- Links the roll axis of a robot arm to its wrist, and houses two motors and the cables. Datum: rear face, on the roll axis; x forward, y left, z up.
- Rear: hollow spindle, 60 mm pilot, eight M6 on an 88 mm circle. Cables arrive through its 50 mm bore.
- Front, at x 266: wrist with four M8 at y −18 and −48, z ±52, and two 6 mm dowels at y −38, z ±52.
- Two motors, 60 mm square and 105 mm long, lie end to end on y −55, z 5. The front one hangs on the wrist. The rear one's bracket stands on a face at y −24, with M4 at x 54, z 41 and −45.
- A removable cover seats at y −58: eight M5 at z ±54, x 55 to 232.
- The motor leads pass a 28 mm grommet. The tool cable leaves forward on the left.
- A cable bracket stands on a face at y −8, ahead of the conduit, with M4 at x 233 and 251, z −2. On top, five M6 take added equipment: at x 145 and 205, y −38 and 2, and at x 241, y −32.
- Payload bends the rear joint with 66 N m; roll torque peaks at 110 N m.
- Splashes and chips; 1,500 a year.

Everything here is carried by the elbow and shoulder, so the forearm is aluminium, A356. The cable space is a closed tunnel, which a sand core forms.

A web divides the section in two. On the right is an open bay for the motors, with its floor at y −24, 1 mm clear of them. On the left is the cable conduit, starting at y −18. The web between is therefore 6 mm thick. The closed conduit side resists the 110 N m of twist, which an open trough would do poorly.

The conduit's roof stops 45 mm short of the wrist face, so that the tool cable can leave forward and bend freely. Over that length the section is an open trough, but its floor is 16 mm thick: with a torsion constant of about 228,000 mm⁴, the twist stresses it to 110,000 × 16 / 228,000 = 8 N/mm², which is little for A356. The bay's side walls are about 13 mm thick at the cover seat, enough for the M5 threads and a gasket.

Both end faces, the cover seat and the bay floor are milled. The motor leads cross the web through one bored hole for the grommet, which keeps splashes in the conduit away from the motors. The motor bracket's two M4 holes, tapped 7.5 mm deep, also break through the 6 mm web, so their screws go in with locking compound, which seals them.

The five equipment holes are tapped 8.2 mm deep from their spot faces, and their drill's point reaches 11.7 mm. At the two at y 2 the conduit's wall is only 5.7 mm, so in a plain wall they would open into the conduit, and let splashes in and screws reach the cables. The core therefore leaves a boss inside the conduit at each, 16 mm across and 9 mm high: 5.7 + 9 − 11.7 leaves 3 mm of metal beyond the drill. The bosses end at z 46, 21 mm outside the line of the 50 mm cable bore, and taper so that a core box parted at z 0 releases them. Screws may enter 8 mm in all five.

The part in build123d (millimetres):

```python
"""Forearm. The origin is on the roll axis, 167 mm behind the rear face: take 167 from an x here to get the brief's."""

import math
from collections import namedtuple
from functools import cache
from build123d import *

X, Y, Z = Vector(1, 0, 0), Vector(0, 1, 0), Vector(0, 0, 1)
Bore = namedtuple("Bore", "at way d depth kind sink sink_d fine", defaults=("drill", 0, 0, 0))
Pocket = namedtuple("Pocket", "axis top floor corners frame", defaults=(Location(),))
Ring = namedtuple("Ring", "bore d width")
PITCH = {2: 0.4, 3: 0.5, 4: 0.7, 5: 0.8, 6: 1, 8: 1.25, 10: 1.5, 12: 1.75, 16: 2, 20: 1.5}


def sin(angle):
    return math.sin(math.radians(angle))


def cos(angle):
    return math.cos(math.radians(angle))


def tan(angle):
    return math.tan(math.radians(angle))


def spot(axis, level, u, v):
    """The point (u, v) of the plane across an axis, the other two coordinates in their natural order."""
    return Vector({"x": (level, u, v), "y": (u, level, v), "z": (u, v, level)}[axis])


def on(axis, level, points):
    return [spot(axis, level, *p) for p in points]


def polar(radius, angles, centre=(0, 0)):
    return [(centre[0] + radius * cos(a), centre[1] + radius * sin(a)) for a in angles]


def spaced(count, first=0):
    return [first + k * 360 / count for k in range(count)]


def grid(us, vs):
    return [(u, v) for u in us for v in vs]


def oblong(u0, u1, v0, v1, r=0):
    return [(u0, v0, r), (u1, v0, r), (u1, v1, r), (u0, v1, r)]


def square(side, r=0, centre=(0, 0)):
    return oblong(centre[0] - side / 2, centre[0] + side / 2, centre[1] - side / 2, centre[1] + side / 2, r)


def shifted(corners, by):
    return [(c[0] + by[0], c[1] + by[1], *c[2:]) for c in corners]


def above_and_below(half):
    """An outline from its half at positive v."""
    return [*half, *[(p[0], -p[1], *p[2:]) for p in reversed(half)]]


def neighbours(corners):
    points = [Vector(*c[:2]) for c in corners]
    for k, (here, corner) in enumerate(zip(points, corners)):
        yield here, (points[k - 1] - here).normalized(), (points[(k + 1) % len(points)] - here).normalized(), (*corner, 0)[2]


def inset(corners, by):
    """The same outline, further in."""
    hand = math.copysign(1, sum(a[0] * b[1] - a[1] * b[0] for a, b in zip(corners, corners[1:] + corners[:1])))
    moved = []
    for here, back, ahead, r in neighbours(corners):
        bend = ahead.cross(back).Z * hand
        p = here + (back + ahead) * (by / bend)
        moved.append((p.X, p.Y, max(r - math.copysign(1, bend) * by, 0.4) if r else 0))
    return moved


def tapped(at, way, size, depth, fine=0):
    return Bore(at, way, size, depth, "tap", fine=fine)


def tap_pitch(bore):
    return bore.fine or PITCH[bore.d]


def seat(at, way, d, depth):
    """A bored fit with a lead-in chamfer."""
    return Bore([Vector(at)], way, d, depth, "seat")


def recess(at, way, d, depth):
    return Bore([Vector(at)], way, d, depth, "flat")


DRAFT, STOCK, LEAD_IN, REAMER_LEAD = 1.5, 3, 0.5, 0.7
THIN_GROOVE = (1.4, 2.5)
FOREARM_BACK = 167
SPINDLE_PILOT = 60
SPINDLE_SCREWS = polar(44, spaced(8, 22.5))
FOREARM_PARTING, FOREARM_SIDE, FOREARM_END, HOOD_END, FOREARM_HALF = -8, -58, 433, 388, 62
FOREARM_SECTION = above_and_below([(FOREARM_SIDE - 2, 60.6), (FOREARM_PARTING, FOREARM_HALF), (18, 61.3, 10), (57, 24, 14)])
CONDUIT = above_and_below([(-18, 55, 5), (15.5, 55, 5), (51, 21.5, 8)])
EQUIPMENT_BOSSES, EQUIPMENT_BOSS = grid((312, 372), [2]), [(0, 57), (8.3, 57), (8, 46, 2), (0, 46)]  # radius, z: inside the conduit, they keep these two holes blind
FOREARM_PLAN = [(FOREARM_BACK - 1.5, -70), (FOREARM_END + 1.5, -70), (FOREARM_END + STOCK, FOREARM_PARTING), (HOOD_END, FOREARM_PARTING), (HOOD_END - 4, 70), (FOREARM_BACK - 1, 70), (FOREARM_BACK - STOCK, FOREARM_PARTING)]
BAY_BACK, BAY_FLOOR = 183, -24
BAY = above_and_below([(BAY_BACK, 47, 6), (398, 47, 6), (408, 43.5, 6), (450, 43.5, 2)])
SIDE_SCREWS = grid(range(222, 400, 59), (-54, 54))
WRIST_SCREWS = grid((-48, -18), (-52, 52))
WRIST_DOWELS = grid([-38], (-52, 52))
J6_PLATE = 204
J6_FOOT_END = 226
J6_FOOT_SCREWS = [(221, 41), (221, -45)]
J6_BRACKET = [(BAY_FLOOR, 45.5), (-40, 45.5, 3), (-50, 37.5, 6), (-86, 37.5, 7), (-86, -49, 14), (BAY_FLOOR, -49)]
FOREARM_TIES, LEAD_BRACKET_SCREWS = [(325, 0), (408, -26)], grid((400, 418), [-2])  # on the two tongues of a bracket, outside the motor bay
LEAD_HOLE = (322, -28)
GROMMET = Ring(6, 28, 6)
FOREARM_POCKETS = {
    "bay floor": Pocket("y", BAY_FLOOR - 2, BAY_FLOOR, above_and_below([(BAY_BACK + 1, 46, 9), (397, 46, 9), (407, 42.5, 9), (448, 42.5, 9)])),
    "foot room": Pocket("y", FOREARM_SIDE, BAY_FLOOR, oblong(J6_PLATE - 9, J6_FOOT_END + 9, J6_BRACKET[-1][1] - 0.5, -28, 9)),
    "tie way": Pocket("y", FOREARM_PARTING, FOREARM_PARTING - 3, shifted(oblong(-5, 5, -12, 12, 3.2), FOREARM_TIES[1])),
}
FOREARM_HOLES = {
    "spindle pilot": seat((FOREARM_BACK, 0, 0), -X, SPINDLE_PILOT, 5),
    "spindle screws": tapped(on("x", FOREARM_BACK, SPINDLE_SCREWS), -X, 6, 12),
    "wrist screws": tapped(on("x", FOREARM_END, WRIST_SCREWS), X, 8, 20),
    "wrist dowels": Bore(on("x", FOREARM_END, WRIST_DOWELS), X, 6.02, 9, "ream"),
    "cover screws": tapped(on("y", FOREARM_SIDE, SIDE_SCREWS), -Y, 5, 10),
    "bracket screws": tapped(on("y", BAY_FLOOR, J6_FOOT_SCREWS), -Y, 4, 7.5),
    "lead hole": recess(spot("y", BAY_FLOOR, *LEAD_HOLE), -Y, GROMMET.d, GROMMET.width + 1),
    "cable bracket screws": tapped(on("y", FOREARM_PARTING, LEAD_BRACKET_SCREWS), Y, 4, 8.5),
    "equipment seat": Bore(on("z", FOREARM_HALF + 0.5, [*grid((312, 372), (-38, 2)), (408, -32)]), Z, 6, 10, "tap", 1.8, 11),
}


def facing(at, way, turn=0):
    """A place whose z points along way, turned about it."""
    return Plane(at, x_dir=Y if abs(way.X) > 0.9 else X - way * way.X, z_dir=way).location * Rot(0, 0, turn)


def outline(axis, level, corners):
    """A sketch of lines with rounded corners, across an axis."""
    runs = []
    for here, back, ahead, r in neighbours(corners):
        half = math.acos(max(-1, min(1, back.dot(ahead)))) / 2
        run = [here + back * (r / math.tan(half)), here + (back + ahead).normalized() * (r / math.sin(half) - r), here + ahead * (r / math.tan(half))] if r else [here]
        runs.append([spot(axis, level, p.X, p.Y) for p in run])
    edges = []
    for run, following in zip(runs, runs[1:] + runs[:1]):
        if len(run) == 3:
            edges.append(Edge.make_three_point_arc(*run))
        edges.append(Edge.make_line(run[-1], following[0]))
    return Face(Wire(edges))


def prism(axis, start, end, corners, mode=Mode.ADD):
    return extrude(outline(axis, start, corners), end - start, dir=spot(axis, 1, 0, 0), mode=mode)


def drafted(axis, corners, widest, *ends, draft=DRAFT, edge=0, mode=Mode.ADD):
    """A prism that narrows from its widest level to one or two ends, whose edges may be rounded."""
    levels = sorted({widest, *ends})
    solid = Solid.make_loft([outline(axis, v, inset(corners, abs(v - widest) * tan(draft))).outer_wire() for v in levels], ruled=True)
    if edge:
        along = spot(axis, 1, 0, 0)
        solid = solid.fillet(edge, [e for e in solid.edges() if any(abs(e.center().dot(along) - v) < 1e-4 for v in ends)])
    return add(solid, mode=mode)


def spun(axis, centre, corners, mode=Mode.ADD):
    """Revolves (radius, level) corners about an axis through centre."""
    at = spot(axis, 0, *centre)
    section = outline("y", 0, corners) if axis == "z" else outline("z", 0, corners if axis == "y" else [(c[1], c[0], *c[2:]) for c in corners])
    return revolve(section.moved(Location(at)), Axis(at, spot(axis, 1, 0, 0)), mode=mode)


def disc(d, start, end, bore=0, axis="z", centre=(0, 0), mode=Mode.ADD):
    return spun(axis, centre, oblong(bore / 2, d / 2, start, end), mode)


def pilot_drill(bore):
    """Diameter and full depth of the drill that goes before a tap or reamer."""
    if bore.kind == "tap":
        return round(bore.d - tap_pitch(bore) + 0.001, 1), bore.depth + 2 * tap_pitch(bore)
    return round(bore.d - (0.5 if bore.d > 13 else 0.2), 1), bore.depth + REAMER_LEAD


def bores(*groups):
    holes = []
    for bore in groups:
        r = bore.d / 2
        mouth = [(bore.sink_d / 2, 0), (bore.sink_d / 2, -bore.sink), (r, -bore.sink)] if bore.sink else [(r + LEAD_IN, 0), (r, -LEAD_IN)] if bore.kind == "seat" else [(r, 0)]
        end = [(0, -bore.depth - (r / tan(59) if bore.kind == "pointed" else 0))]
        if bore.kind in ("tap", "ream"):
            d, depth = pilot_drill(bore)
            end = [(d / 2, -bore.depth), (d / 2, -depth), (0, -depth - d / 2 / tan(59))]
        section = oblong(r - THIN_GROOVE[1] / 2, r + THIN_GROOVE[1] / 2, -bore.depth, 0) if bore.kind == "groove" else [(0, 0), *mouth, (r, -bore.depth), *end]
        tool = Solid.revolve(outline("y", 0, section), 360, Axis.Z)
        holes += [tool.moved(facing(p, bore.way)) for p in bore.at]
    add(holes, mode=Mode.SUBTRACT)


def pockets(*cuts):
    add([Solid.extrude(outline(c.axis, c.floor, c.corners), spot(c.axis, c.top - c.floor, 0, 0)).moved(c.frame) for c in cuts], mode=Mode.SUBTRACT)


def face_off(axis, level, side):
    """Takes away what stands beyond a machined face."""
    prism(axis, level, level + side * 30, square(1600), Mode.SUBTRACT)


@cache
def forearm_casting():
    with BuildPart() as casting:
        prism("x", FOREARM_BACK - 10, FOREARM_END + 10, FOREARM_SECTION)
        prism("z", -2 * FOREARM_HALF, 2 * FOREARM_HALF, FOREARM_PLAN, Mode.INTERSECT)
        drafted("y", inset(BAY, -1), FOREARM_SIDE - 3, BAY_FLOOR - 1.5, mode=Mode.SUBTRACT)
    return casting.part


@cache
def forearm_core():
    with BuildPart() as core:
        prism("x", BAY_BACK, HOOD_END + 1, CONDUIT)
        disc(44, FOREARM_BACK - 8, BAY_BACK, axis="x", centre=(4.5, 0))
        for at in EQUIPMENT_BOSSES:
            spun("z", at, EQUIPMENT_BOSS, Mode.SUBTRACT)
    return core.part


with BuildPart() as forearm:
    add(forearm_casting())
    add(forearm_core(), mode=Mode.SUBTRACT)
    face_off("x", FOREARM_BACK, -1)
    face_off("x", FOREARM_END, 1)
    face_off("y", FOREARM_SIDE, -1)
    pockets(*FOREARM_POCKETS.values())
    bores(*FOREARM_HOLES.values())

result = forearm.part
```
